Behind the end bracket of a lever switch, a plate must keep the drive shaft from coming out and help the detent cam to stop the lever.
- It turns with the shaft, a 16 mm square with 1.5 mm corners, 45 degrees each way. Behind the cam the shaft steps up to an 18 mm square, and this shoulder bears on the cam.
- It lies between the cam's outer face (z = 0) and the bracket (z = 4.7). The bracket has a 38 mm opening on the axis, through which the lever's hub clamps the plate to the cam.
- Two opposed plungers, 19.6 mm wide, share this space. In mid position they lie on a diagonal of the shaft's square. Their noses come as near as 20.8 mm to the axis, and their rollers, which reach to z = 0.7, as near as 19.3 mm.
- Housing stops between radii 28 and 35 mm suit a 10 mm wide lug at right angles to the plungers in mid position.
- A forced lever puts 71 N m on the stops.

The plate is blanked from 4.5 mm S355 and zinc plated. That thickness leaves 0.2 mm to the bracket, which is the shaft's end float toward the lever.

Two lugs, 10 mm wide, reach out to 34 mm radius. They overlap the rim of the 38 mm opening by 15 mm, so the plate cannot pass through it, and they meet the same stops as the cam's lugs and back them up.

Between the lugs the outline is cut back to flat flanks. With the plate turned 45 degrees a flank faces each plunger, and still clears its nose by about 2 mm and its roller by 1.7 mm. The square hole is 16.25 mm, loose enough to slide on after plating. The corners are rounded for the die.

The part in build123d (millimetres):

```python
"""Stop plate. It doubles the cam's lugs, and keeps the shaft in behind the bracket."""

from math import cos, radians, sin
from build123d import *

STOP_T = 4.5
STOP_HUB, STOP_ROOT = [(22.5, 18, 8)], 22  # the stop plate's flanks stay clear of the plungers' noses
LUG_ROOT, LUG_R, LUG_W = 26, 34, 10
DETENT_ANGLE = 45
SHAFT_SQUARE = 16
SHAFT_R = 1.5
DRIVE_PLAY = 0.25  # outlasts blanking and plating


def polar(r, angle, across=0):
    """The point r out along that angle and `across` to the left of it."""
    c, s = cos(radians(angle)), sin(radians(angle))
    return r * c - across * s, r * s + across * c


def square(side, r):
    return [(x * side / 2, y * side / 2, r) for x, y in ((1, 1), (-1, 1), (-1, -1), (1, -1))]


def rounded(corners):
    """The face inside corners (x, y, radius)."""
    with BuildSketch(mode=Mode.PRIVATE) as sketch:
        with BuildLine():
            FilletPolyline([c[:2] for c in corners], radius=[c[2] for c in corners], close=True)
        make_face()
    return sketch.sketch


def pierced(outline, holes, *openings):
    with BuildSketch(mode=Mode.PRIVATE) as blank:
        add(rounded(outline))
        for at, d in holes:
            with Locations(at):
                Circle(d / 2, mode=Mode.SUBTRACT)
        for opening in openings:
            add(rounded(opening), mode=Mode.SUBTRACT)
    return blank.sketch


def lugged(track, root=LUG_ROOT):
    """An outline that has the track to both sides of each plunger, and two stop lugs."""
    corners = []
    for middle in (DETENT_ANGLE, DETENT_ANGLE + 180):
        corners += [(*polar(r, middle + angle), edge) for angle, r, edge in sorted({(side * a, r, e) for a, r, e in track for side in (1, -1)})]
        corners += [(*polar(r, middle + 90, side * LUG_W / 2), 1.5) for r, side in ((root, -1), (LUG_R, -1), (LUG_R, 1), (root, 1))]
    return corners


DRIVE_HOLE = square(SHAFT_SQUARE + DRIVE_PLAY, SHAFT_R)

with BuildPart() as plate:
    extrude(pierced(lugged(STOP_HUB, STOP_ROOT), [], DRIVE_HOLE), STOP_T, dir=(0, 0, 1))

result = plate.part
```
